This shaft turns a door closer's arm from its sliding rack. All heights are from the shaft's middle, and both ends are alike. The rack has module 1.25 and 20 degree flanks, moves 47.1 mm per turn, and has tooth tips 6.6 mm and roots 9.4 mm from the axis, within 11.2 mm either side of the middle. Needle bearings without inner rings, for a 12 mm shaft, sit from 11.5 to 21.5 mm, and a 12 x 1.8 mm O-ring seals up to 23.8 mm. The arm's hub has a 9.06 mm square socket, its corners rounded to 1 mm radius, from 25.5 to 33 mm and is held by an M4 x 8 screw through a 1.5 mm web. It may go on either end in any of four positions, all timed alike. The shaft goes in through a 19 mm hole. Peak torque is 36 N m; 200,000 a year.

Rack travel of 47.1 mm per turn means a pitch radius of 7.5 mm, so 12 teeth of module 1.25. That few would be undercut at 20 degrees; a profile shift of 0.3 avoids it. Twelve teeth also put three to each flat of the square, with one standing at the middle of every flat, so all four arm positions match.

The teeth are 18.25 mm across the tips and pass the 19 mm hole. Their root circle is 12.6 mm, above the 12 mm journals, so the hob runs out freely. The toothed part ends 0.15 mm short of each bearing.

The needles run directly on the journals, so I use 16MnCr5, case hardened and ground there. The squares are 9 mm across flats and 8 mm long, with their corners turned to 11.5 mm to clear the socket's corners. At 36 N m a full 9 mm square sees about 240 MPa, slightly more with the M4 hole, which is tapped 7.7 mm deep in both ends.

The part in CadQuery (millimetres):

```python
"""Pinion."""

from math import acos, cos, pi, radians, sin, tan
import cadquery as cq

NUT_FOOT = 11.5
PINION_END, SQUARE, SQUARE_L, SQUARE_D = 33, 9, 8, 11.5
MODULE = 1.25
TEETH = 12
SHIFT = 0.3
PRESSURE = 20
BACKLASH = 0.1
JOURNAL = 12
GEAR_END = NUT_FOOT - 0.15
SCREW_M = 4
SCREW_PITCH = 0.7
SCREW_TAP = 7.7
SCREW_DRILL = 10.5
PITCH_R = MODULE * TEETH / 2
TIP_R, ROOT_R = PITCH_R + MODULE * (SHIFT + 1), PITCH_R + MODULE * (SHIFT - 1.25)


def turned(profile):
    """A round body about the z axis, from (diameter, height) corners."""
    return (
        cq.Workplane("XZ")
        .polyline([(d / 2, z) for d, z in profile])
        .close()
        .revolve(360, (0, 0, 0), (0, 1, 0))
    )


def flank_point(r, side):
    """A point on the involute of the tooth that points along x."""
    angle = radians(PRESSURE)
    local = acos(min(PITCH_R * cos(angle) / r, 1))
    half = (MODULE * (pi / 2 + 2 * SHIFT * tan(angle)) - BACKLASH) / (2 * PITCH_R) + tan(angle) - angle - tan(local) + local
    return r * cos(half), side * r * sin(half)


PINION_PROFILE = [(SQUARE_D - 2, PINION_END), (SQUARE_D, PINION_END - 1), (SQUARE_D, PINION_END - SQUARE_L),
                  (JOURNAL, PINION_END - SQUARE_L - 0.8), (JOURNAL, GEAR_END)]

# Journal with its square end
shank = turned([(0, PINION_END), *PINION_PROFILE, (0, GEAR_END)])
around_square = (
    cq.Workplane("XY")
    .workplane(offset=PINION_END - SQUARE_L)
    .rect(2 * JOURNAL, 2 * JOURNAL)
    .rect(SQUARE, SQUARE)
    .extrude(2 * SQUARE_L)
)

# Screw hole, ending in the drill's point
drill_d = SCREW_M - SCREW_PITCH
screw_hole = turned([
    (0, PINION_END),
    (SCREW_M, PINION_END),
    (SCREW_M, PINION_END - SCREW_TAP),
    (drill_d, PINION_END - SCREW_TAP),
    (drill_d, PINION_END - SCREW_DRILL + 0.3 * drill_d),
    (0, PINION_END - SCREW_DRILL),
])
shank = shank.cut(around_square).cut(screw_hole)

# Gear
base = PITCH_R * cos(radians(PRESSURE))
middle = (base + TIP_R) / 2
tooth = (
    cq.Workplane("XY")
    .workplane(offset=-GEAR_END)
    .moveTo(*flank_point(base, 1))
    .threePointArc(flank_point(middle, 1), flank_point(TIP_R, 1))
    .threePointArc((TIP_R, 0), flank_point(TIP_R, -1))
    .threePointArc(flank_point(middle, -1), flank_point(base, -1))
    .lineTo(ROOT_R - 0.3, -MODULE)
    .lineTo(ROOT_R - 0.3, MODULE)
    .close()
    .extrude(2 * GEAR_END)
)
gear = cq.Workplane("XY").workplane(offset=-GEAR_END).circle(ROOT_R).extrude(2 * GEAR_END)
for i in range(TEETH):
    gear = gear.union(tooth.rotate((0, 0, 0), (0, 0, 1), i * 360 / TEETH))

result = gear.union(shank).union(shank.mirror("XY"))
```
